At the tail of a quadcopter body, two posts hold the decks apart and carry a small antenna bracket. Design the post; we use 600 a year.

Measure up from the lower deck's upper face. That deck is 2.5 mm thick and has a recess 6.1 mm across and 1 mm deep, with an M2.5 x 8 screw coming up through it. The upper deck's underside is at 35 mm. It is 2 mm thick, and an M2 x 6 countersunk screw comes down through it, flush. The bracket's sleeve has a 5.2 mm bore and fills the top 12 mm under the upper deck; it slides on from above and mustn't drop further. Loads are light: antennas, vibration and handling. It lives outdoors.

A round post with one step does both jobs. It is turned from 6 mm 6061-T6 bar, so the larger diameter needs no cut and fits the recess with 0.05 mm a side. The length is 36 mm: 1 mm in the recess and 35 between the decks.

At 24 mm from its foot the post steps down to 5 mm. The bracket's sleeve slides over this neck with 0.1 mm a side, rests on the shoulder and is held down by the upper deck, so it needs no screws of its own.

Both ends are tapped 7.5 mm deep, M2.5 below and M2 above. The lower screw enters 6.5 mm and the upper one 4 mm, so neither bottoms. The neck keeps a 1.5 mm wall round the M2 thread. Small chamfers help the post into the recess and the sleeve over the neck. Black anodising protects it outdoors.

The part in CadQuery (millimetres):

```python
"""Standoff. z = 0 is its foot, in the recess, 1 mm below the lower deck's upper face."""

import cadquery as cq

THREAD = 2.5
TAP_DRILL = 2.05
TAP_ROOM = 1.5  # a blind hole is drilled so much deeper than its thread
FLUSH_THREAD = 2
FLUSH_TAP_DRILL = 1.6
SOCKET_H = 35
SEAT_DEPTH = 1
STANDOFF_D = 6
STANDOFF_NECK_D = 5
STANDOFF_THREAD_L = 7.5
STANDOFF_CHAMFER = 0.3
SLEEVE_H = 12
STANDOFF_L = SOCKET_H + SEAT_DEPTH

standoff = (
    cq.Workplane("XY")
    .circle(STANDOFF_D / 2)
    .extrude(STANDOFF_L - SLEEVE_H)
    .union(cq.Workplane("XY").circle(STANDOFF_NECK_D / 2).extrude(STANDOFF_L))
    .faces("<Z or >Z")
    .edges()
    .chamfer(STANDOFF_CHAMFER)
)
for end, thread, tap_drill in (("<Z", THREAD, TAP_DRILL), (">Z", FLUSH_THREAD, FLUSH_TAP_DRILL)):
    standoff = standoff.faces(end).workplane().hole(thread, STANDOFF_THREAD_L)
    standoff = standoff.faces(end).workplane().hole(tap_drill, STANDOFF_THREAD_L + TAP_ROOM)

result = standoff
```
